Please draw the left front quarter of a clamp that grips a trim router's barrel, 65 mm in diameter. Datum: the barrel's axis at the clamp's mid-height; x right, y back, z up. The clamp is 60 mm high.
- Rear half: a rigid block with its flat face at y 0. Its M5 screws stand out 15 mm toward the front at x -42, z ±12.
- Right jaw: the mirror image, with a gap between the two at x 0. Two M4 screws cross both at y -40, z ±16, each with 10 mm disc springs that pull 470 N cold and 250 N warm.
- Dust shoe below: held by an 8 x 4 mm magnet at x -39, y -17, flush with the underside.

Stay within 55 mm of the axis. The barrel runs warm, must not be marked, and must not slip under 100 N along its axis. One per machine, 40 a year.

The jaw has to give a little and spare the barrel, so it is acetal, milled from a block: a quarter ring from 32.5 to 52 mm radius. It stops 1 mm short of the middle, which leaves a 2 mm slit for the two jaws to close.

Warm, the cross screws still pull 2 x 250 = 500 N. With friction of 0.15 on both jaws that holds about 0.15 x 500 x 2 = 150 N, less what bending the jaws takes, against 100 N asked; to be tested. Acetal creeps when warm, which is why the springs matter. They sit in 11 mm counterbores with a flat seat at x -27, since the round outside offers none.

M5 threads 17 mm deep take the screws from the rear block, with three diameters of engagement to suit plastic. The magnet's seat is reamed to 7.8 mm, so the magnet is pressed in without glue.

The model, in OpenSCAD:

```openscad
// Left jaw.

$fn = 96;

PITCH = 0.8;      // M5, ISO 261 coarse
TAP_DRILL = 4.2;  // M5
CLEARANCE = 4.5;  // M4, ISO 273 medium
LEAD_IN = 0.5;
ROUTER_D = 65;
CLAMP_R = 52;
CLAMP_H = 60;
SLIT = 2;
PINCH_Y = -40;
PINCH_Z = 16;
PINCH_SEAT = 27;
PINCH_BORE = 11;
JAW_SCREW = [42, 12];
JAW_SCREW_D = 5;
JAW_SCREW_DEPTH = 17;
MAGNET_D = 8;
MAGNET_H = 4;
FRONT_MAGNET = [39, -17];
MAGNET_FIT = 0.2;  // magnets are sold to +-0.1: the seat is so much tighter than the nominal 8, so that the acetal grips any of them
PINCH_OUT = 42;    // the pinch screws' holes start clear of the jaw's round
eps = 0.01;

// The holes have their mouth at z = 0 and go down along -z.

module drilled(d, depth) {
    translate([0, 0, -depth])
        cylinder(d = d, h = depth + eps);
}

module tapped(d, depth) {
    drilled(d, depth);
    drilled(TAP_DRILL, depth + 2 * PITCH);
}

module pinch_hole() {
    drilled(CLEARANCE, PINCH_OUT);
    drilled(PINCH_BORE, PINCH_OUT - PINCH_SEAT);
}

module magnet_seat(d) {
    drilled(d, MAGNET_H);
    drilled(d - 0.2, MAGNET_H + 0.6);
    translate([0, 0, -LEAD_IN])
        cylinder(r1 = d / 2, r2 = d / 2 + LEAD_IN + eps, h = LEAD_IN + eps);
}

module quarter() {
    linear_extrude(height = CLAMP_H, center = true)
        intersection() {
            difference() {
                circle(r = CLAMP_R, $fn = 360);
                circle(d = ROUTER_D, $fn = 360);
            }
            translate([-CLAMP_R - SLIT / 2, -CLAMP_R])
                square(CLAMP_R);
        }
}

difference() {
    quarter();

    // saddle screws
    for (k = [-1, 1])
        translate([-JAW_SCREW[0], 0, k * JAW_SCREW[1]])
            rotate([-90, 0, 0])
                tapped(JAW_SCREW_D, JAW_SCREW_DEPTH);

    // pinch screws
    for (k = [-1, 1])
        translate([-PINCH_OUT, PINCH_Y, k * PINCH_Z])
            rotate([0, -90, 0])
                pinch_hole();

    // magnet
    translate([-FRONT_MAGNET[0], FRONT_MAGNET[1], -CLAMP_H / 2])
        rotate([180, 0, 0])
            magnet_seat(MAGNET_D - MAGNET_FIT);
}
```
